Sensors of up to 4 kg bolt under a survey drone on a 50 mm square of M4 screws. We need the plate they bolt to, which also ties the two landing legs together.

All positions are from the centre of the sensor's square, x across and y aft. Brackets on the legs support the plate from below, with M3 threads at x ±108.5, y ±6.8 and ±20.4. The sloping legs behind them start at x ±130. Four M4 stand-offs, 15 mm long, come down from the battery case at x ±58.5, y ±22. Two cable sockets are glued on top with their mouths at y 40, looking aft: one 10 mm wide at x 12, one 16 mm wide at x -10. Both are 12 mm long.

Design for 3 g landings in wet grass. Yearly need: 100.

The sensor's 40 N becomes 120 N at 3 g. Its bolts are at x ±25 and the nearest supports at x ±58.5, so the moment between them is 60 x 33.5 = 2,010 N mm. At the bolts the plate is 84 mm wide less two 4.5 mm holes. At 3 mm thick that gives 18 MPa, which phenolic laminate carries well. It is flat, stands wet and is routed without a tool.

The outline follows the load. It is widest in the middle, for the sensor's bolts and for the sockets, whose mouths stay 2 mm inside the rear edge. It then narrows to about 60 mm on the way to the legs. It ends at x ±122, which leaves 13.5 mm beyond the leg screws and 8 mm to the legs.

The M4 holes are 4.5 mm and the M3 holes 3.4 mm. That play lets twelve supporting screws, on legs and battery case, find their threads.

CAD program (build123d, mm):

```python
"""Cross plate."""

from build123d import *

CROSS_T = 3
CROSS_HALF = 122
CROSS_SCREWS = [(108.5, y) for y in (-20.4, -6.8, 6.8, 20.4)]
PAYLOAD_POSTS = [(x, y) for x in (-58.5, 58.5) for y in (-22, 22)]  # the cross plate's middle hangs from the walls of the battery box
SUB = Mode.SUBTRACT


def posts(points, d, z0, z1, mode=Mode.ADD):
    """Upright bosses, or holes."""
    add([Solid.make_cylinder(d / 2, abs(z1 - z0), Plane((x, y, min(z0, z1)))) for x, y in points], mode=mode)


def outline(points, plane=Plane.XY, radius=0):
    """A polygon on a plane. A point's third value, or else radius, rounds its corner; a negative one chamfers it."""
    with BuildSketch(plane) as sketch:
        with BuildLine():
            Polyline([p[:2] for p in points], close=True)
        make_face()
        for p in points:
            if r := p[2] if len(p) > 2 else radius:
                (fillet if r > 0 else chamfer)(sketch.vertices().sort_by_distance((*p[:2], 0))[0], abs(r))
    return sketch.sketch


def slab(points, z0, z1, mode=Mode.ADD, radius=0, plane=Plane.XY):
    extrude(outline(points, plane.offset(z0), radius), z1 - z0, dir=plane.z_dir, mode=mode)


def both_sides(half):
    """The points for x > 0, and their mirror image."""
    return [*half, *[(-p[0], *p[1:]) for p in reversed(half) if p[0]]]


def four_ways(quarter):
    """The points of the first quadrant, from the y axis to the x axis, mirrored all round."""
    return both_sides([*quarter, *[(p[0], -p[1], *p[2:]) for p in reversed(quarter) if p[1]]])


PAYLOAD_HOLES = [(x, y) for x in (-25, 25) for y in (-25, 25)]  # 50 mm square for M4

with BuildPart() as p:
    slab(four_ways([(32, 42, 10), (52, 31, 10), (100, 30, 10), (CROSS_HALF, 25, 5)]), 0, CROSS_T)
    posts([(side * x, y) for side in (-1, 1) for x, y in CROSS_SCREWS], 3.4, 0, CROSS_T, SUB)
    posts([*PAYLOAD_HOLES, *PAYLOAD_POSTS], 4.5, 0, CROSS_T, SUB)

result = p.part
```
